- A roof over the guide rail of a robot track in a welding cell. It keeps falling spatter and grinding dust off the rail while the carriage passes underneath.
- 640 a year, each for a 2,000 mm module.
- Datum: top face of the supporting brackets, middle of the module. Outward is +x, and x = 0 lies 18 mm outside the rail's centre. The rail is 34 mm wide, from x = -35 to -1.
- Brackets, 100 mm long, at y = 0 and ±1,000. Each is a flat top from x = -26 that bends down at x = 38 with a 12 mm outer radius. The end brackets are shared with the next modules. At the two ends of the track a 50 mm long angle, flat from x = -26 to 26, takes the end bracket's place and has the same threads.
- M6 threads in the end brackets: x = ±17, y = ±965.
- Hose fittings on the carriage pass 21 mm below the brackets' top face.
- Between the brackets, the flange of the track's side skirt lies 19 mm below their top face, from x = 28 outward.
- Loads: its own weight, and tools laid on it.

Between brackets the strip spans 900 mm, and a flat sheet would sag there. Both edges are therefore folded down to make a shallow channel, 71 mm wide and 20 mm deep over all. The lips also catch some of the spatter that flies in at a flat angle. They end 17 mm below the bracket tops, 4 mm above the hose fittings. The outer lip is only 2 mm above the skirt's flange.

The material is 3 mm S235, laser cut, folded and powder coated.

The brackets come in from the outside and would hit the outer lip. It is cut away over 104 mm at the middle and over half of that at each end. The cut goes 7.5 mm into the top, just far enough to clear the bracket's bend.

Four slots of 20 x 7 mm run lengthwise, so errors in bracket spacing do not add up along the track. The middle bracket only supports.

The top reaches 5 mm further on the inner side than on the outer. With equal sides its inner edge would be at x = -33, which leaves 2 mm of the rail bare. At x = -38 it ends 3 mm beyond the rail.

The part in CadQuery (millimetres):

```python
"""Cover strip. Here z = 0 is its own top face, 3 mm above the bracket tops; x and y are as in the brief."""

import cadquery as cq

MODULE = 2000  # length of one module of the track
SEAM = 2  # gap between sheet pieces
SHEET_HOLE = 7  # for M6 across bends
STRIP_IN, STRIP_OUT = -38, 33  # its edges; the rail below begins at x = -35
STRIP_LIP = 20
STRIP_T = 3
STRIP_SCREW_X, STRIP_SCREW_Y, STRIP_SLOT = 17, 35, 20
SUPPORT_L = 100


def rounded(width, height, radius):
    """A bar along y, as long as the strip and standing on its lower edge, with rounded top edges."""
    return (
        cq.Workplane("XY", origin=((STRIP_IN + STRIP_OUT) / 2, 0, -STRIP_LIP))
        .box(width, MODULE - SEAM, height, centered=(True, True, False))
        .edges("|Y and >Z")
        .fillet(radius)
    )


width = STRIP_OUT - STRIP_IN
strip = rounded(width, STRIP_LIP, 2 * STRIP_T).cut(
    rounded(width - 2 * STRIP_T, STRIP_LIP - STRIP_T, STRIP_T)
)

# the supports come in under the outer lip
supports = (
    cq.Workplane("XY")
    .pushPoints([(STRIP_OUT, k * MODULE / 2) for k in (-1, 0, 1)])
    .box(5 * STRIP_T, SUPPORT_L + 2 * SEAM, 3 * STRIP_LIP)
)

slots = (
    cq.Workplane("XY")
    .rarray(2 * STRIP_SCREW_X, MODULE - 2 * STRIP_SCREW_Y, 2, 2)
    .slot2D(STRIP_SLOT, SHEET_HOLE, 90)
    .extrude(-STRIP_T)
)

result = strip.cut(supports).cut(slots)
```
